On the 12 mm journal of a ball screw, one ring stands on each side of a bearing pair and passes the lock nut's 3.3 kN to the inner rings, plus up to 2.3 kN of thrust. From the screw's shoulder the first ring fills 0 to 6 mm and the second 22 to 28; the bearings' inner rings are 17.1 mm outside, and the first spacer turns inside a fixed 17 mm bore. Two go into each slide, so 2,000 are needed a year.

What matters here is that the two faces are parallel, since a wedge would bend the journal and make the screw run out. The ring is turned and parted from C45 bar, then ground on both faces to 6 mm.

An outside of 16 mm keeps it on the inner ring only and leaves 0.5 mm to the fixed bore. The hole is 12.05, free enough to slide on by hand.

With 0.2 mm chamfers the face has 69 mm². Lock nut and thrust together, 5.6 kN, press a fully seated face with 81 MPa, and C45 would bear three times that. The first ring is not fully seated on the screw's shoulder: the ball track cuts through it and leaves about 42 mm² of contact. The pressure there is 132 MPa, which C45 still bears more than twice over. The chamfers also keep burrs off the ground faces. Blackening is enough against rust under a cover.

The model, in build123d:

```python
"""Spacer."""

from build123d import *

SPACER_D, SPACER_L, SPACER_BORE, SPACER_CHAMFER = 16, 6, 12.05, 0.2
LOW = (Align.CENTER, Align.CENTER, Align.MIN)

with BuildPart() as spacer:
    Cylinder(SPACER_D / 2, SPACER_L, align=LOW)
    Hole(SPACER_BORE / 2)
    chamfer(spacer.edges().filter_by(GeomType.CIRCLE), SPACER_CHAMFER)

result = spacer.part
```
